This part goes round the outside of a transformer's low-voltage foil coil and holds the outgoing copper bar against it. Three per unit make 900 a year.

Measure from the limb's axis, front at −y. The coil's straight sides are at x = ±155, and its round ends have radius 155 about y = ±70. The front end is flattened to y = −207, where the bar lies. It is 910 mm high; the foil takes up the middle 850. The bar, 100 wide and 10 thick, stands upright on the front with its outer face at y = −217.

Four tabs at each coil end reach 14 mm along the coil, at radius 157 about the same centres. An insulating barrier stands at radius 174, and air must rise in front of it.

In a short circuit, the opposite current in a second bar 44 mm further in pushes this one outward with at most 2 × 10⁻⁷ × 61,000²/0.044 × 0.85/3 = 4.8 kN. The core's flux passes through the coil. Expect up to 155 °C.

The bar has to be held along its height by something that closes round the coil. A metal band there would be a shorted turn, so the wrap is glass tape, wound on under tension and cured with the coil.

It is 1.5 mm thick. Its outside then lies at radius 156.5, which leaves 17.5 mm of air to the barrier but only 0.5 mm to the tabs. The wrap is therefore 880 mm high and stops 15 mm short of each coil end, beyond the 14 mm that the tabs reach. It still covers the foil's edges by 15 mm.

The tape runs straight over the bar's face and leaves its edges at about 19°. To hold 4.8 kN, each side pulls with 4.8/(2 × sin 19°) = 7.4 kN. Over 1.5 × 880 mm that is 5.6 MPa on average. But the bars' currents grow from nothing at the foot of the foil to the full 61 kA at its top, where the push is 2 × 10⁻⁷ × 61,000²/0.044 = 16.9 kN per metre. There the tape carries 16.9/(2 × sin 19° × 1.5) = 17 MPa, which is still little for glass tape.

The part in FreeCAD (millimetres):

```python
"""LV wrap. Glass tape round the last turn, which also binds the phase bar to the coil."""

import math
import FreeCAD as App
import Part
from FreeCAD import Vector

LV_TURNS, LV_FOIL = 15, (850, 1)
COIL_ARC_Y = 70
LV_R, LV_FLAT_Y = 113, 173
FOIL_T = LV_FOIL[1] + 0.2
LV_PACK = LV_TURNS / 3 * FOIL_T
LV_DUCT = 12
LV_PACKS = [k * (LV_PACK + LV_DUCT) for k in range(3)]
LV_BUILD = LV_PACKS[-1] + LV_PACK
WRAP_T = 1.5
WRAP_H = 880
STICK_W = 8
LV_FLATS = [LV_FLAT_Y + k * (LV_PACK + STICK_W) for k in range(3)]  # between the two bars each cooling duct is only STICK_W deep
LV_FRONT_Y = LV_FLATS[-1] + LV_PACK
BAR_W = 100
BAR_T = 10
BAR_EDGE_R = 1


def nosed_oblong(radius, arc_y, nose_w, nose_y, edge_r):
    """An oblong with a flat nose toward +y, whose flanks run tangent into the arc.

    It is drawn edge_r outside the given sizes, with the nose's corners rounded to edge_r.
    """
    corner = Vector(nose_w / 2, nose_y - arc_y, 0)
    angle = math.atan2(corner.y, corner.x) - math.acos(radius / corner.Length)
    r = radius + edge_r

    def side(s):
        """The edges of one side, from the far arc to the nose."""
        def on_arc(a):
            return Vector(s * r * math.cos(a), arc_y + r * math.sin(a), 0)

        def on_corner(a):
            return Vector(s * (nose_w / 2 + edge_r * math.cos(a)), nose_y + edge_r * math.sin(a), 0)

        return [
            Part.LineSegment(Vector(s * r, -arc_y, 0), on_arc(0)).toShape(),
            Part.Arc(on_arc(0), on_arc(angle / 2), on_arc(angle)).toShape(),
            Part.LineSegment(on_arc(angle), on_corner(angle)).toShape(),
            Part.Arc(on_corner(angle), on_corner((angle + math.pi / 2) / 2), on_corner(math.pi / 2)).toShape(),
        ]

    far_arc = Part.Arc(Vector(-r, -arc_y, 0), Vector(0, -arc_y - r, 0), Vector(r, -arc_y, 0)).toShape()
    nose = Part.LineSegment(Vector(nose_w / 2, nose_y + edge_r, 0), Vector(-nose_w / 2, nose_y + edge_r, 0)).toShape()
    return Part.Face(Part.Wire([far_arc] + side(1) + [nose] + side(-1)[::-1]))


def lv_outline(radius, flat_y, thickness=0):
    """A layer of the LV coil: an oblong with a flat in front, as wide as the bars."""
    # The bar's edges stand out of the arc, and the layer is drawn over them
    outline = nosed_oblong(radius - BAR_EDGE_R, COIL_ARC_Y, BAR_W - 2 * BAR_EDGE_R, flat_y - BAR_EDGE_R,
                           BAR_EDGE_R + thickness)
    return outline.rotated(Vector(0, 0, 0), Vector(0, 0, 1), 180)


def lv_ring(radius, flat_y, thickness):
    """What is wound onto that layer."""
    return lv_outline(radius, flat_y, thickness).cut(lv_outline(radius, flat_y)).Faces[0]


ring = lv_ring(LV_R + LV_BUILD, LV_FRONT_Y + BAR_T, WRAP_T)
wrap = ring.translated(Vector(0, 0, -WRAP_H / 2)).extrude(Vector(0, 0, WRAP_H))

result = wrap
Part.show(result)
```
